Design the shaft that takes torque from a gearmotor to a track sprocket on a stair-climbing carrier. Distances run outward from the machine's middle plane. The gearmotor's hollow output has a 20 mm bore, free from 152 to 196, with a 6 × 6 key. A 6004 bearing (20 × 42 × 12) sits from 198 to 210. The sprocket's hub, bore 25 with an 8 × 7 key, runs from 220 to 255 and must be fixed endways. A 6902 bearing (15 × 28 × 7) starts at 259, and the shaft may reach 270. The gearmotor slides off inwards for service.

Torque is 98 N m rated and 147 peak, at 19 rpm. The track pulls with 3.0 kN at 240. Two per machine, 400 a year.

The 20 mm end in the gearmotor is the weak spot. Its keyway leaves a core of about 16.5 mm, and 147 N m on that gives 167 MPa of shear. Mild steel yields at about 135, so I use 42CrMo4. Bending is mild: 3.0 kN between bearings 58.5 mm apart makes about 42 N m, on the 25 mm seat.

A 27 mm collar from 210 to 220 locates the inner bearing on one side and the sprocket on the other. A circlip groove at 255, 23.9 in diameter, holds the hub. Beyond it a 19 mm shoulder meets the end bearing's inner ring.

Sprocket and gearmotor seats are slightly under size, so both slide on; the bearing seats are slightly over. The shaft is turned from both ends. Both keyways face the same way, so they are milled in one set-up.

The part in CadQuery (millimetres):

```python
"""Drive shaft."""

import cadquery as cq

INNER_Y, INNER_T, BEAM_GAP, OUTER_T = 211, 3, 52, 3
GAP_Y = INNER_Y + INNER_T
OUTER_Y = GAP_Y + BEAM_GAP
FACE_Y = OUTER_Y + OUTER_T
BEARING_Y, HUB_Y, END_BEARING_Y = 198, (220, 255), 259
SHAFT_Y, SHAFT_D, SEAT_D, COLLAR_D, END_D = 154, 20, 25, 27, 15
HUB_KEY, GEAR_KEY = (8, 7, 32, 4, 237.5), (6, 6, 40, 3.5, 176)  # DIN 6885: width, height, length, depth in the shaft, middle


def turned(profile):
    """A round piece from its half section (radius, z)."""
    return cq.Workplane("XZ").polyline(profile).close().revolve(360, (0, 0, 0), (0, 1, 0))


BEARING_6004 = (20, 42, 12, 27)
SHAFT_END_Y = FACE_Y


def drive_shaft_profile():
    """Gearbox and sprocket slide on; both bearing seats are k5."""
    r, tight, seat, end = SHAFT_D / 2 - 0.01, SHAFT_D / 2 + 0.005, SEAT_D / 2 - 0.01, END_D / 2 + 0.005
    collar, groove = BEARING_Y + BEARING_6004[2], HUB_Y[1]
    return [(0, SHAFT_Y), (r - 0.8, SHAFT_Y), (r, SHAFT_Y + 0.8), (r, BEARING_Y - 1), (tight, BEARING_Y), (tight, collar),
            (COLLAR_D / 2, collar), (COLLAR_D / 2, HUB_Y[0]), (seat, HUB_Y[0]),
            (seat, groove), (11.95, groove), (11.95, groove + 1.3), (seat, groove + 1.3), (seat, END_BEARING_Y - 1.3), (seat - 0.5, END_BEARING_Y - 0.8),
            (9.5, END_BEARING_Y - 0.8), (9.5, END_BEARING_Y), (end, END_BEARING_Y), (end, SHAFT_END_Y - 0.5), (end - 0.5, SHAFT_END_Y), (0, SHAFT_END_Y)]


SHAFT_KEYS = [(SEAT_D, HUB_KEY), (SHAFT_D, GEAR_KEY)]

part = turned(drive_shaft_profile())
for d, (w, _, length, depth, middle) in SHAFT_KEYS:
    keyway = (
        cq.Workplane("YZ")
        .workplane(offset=d / 2 - depth)
        .center(0, middle)
        .slot2D(length, w, 90)
        .extrude(2 * depth)
    )
    part = part.cut(keyway)

result = part
```
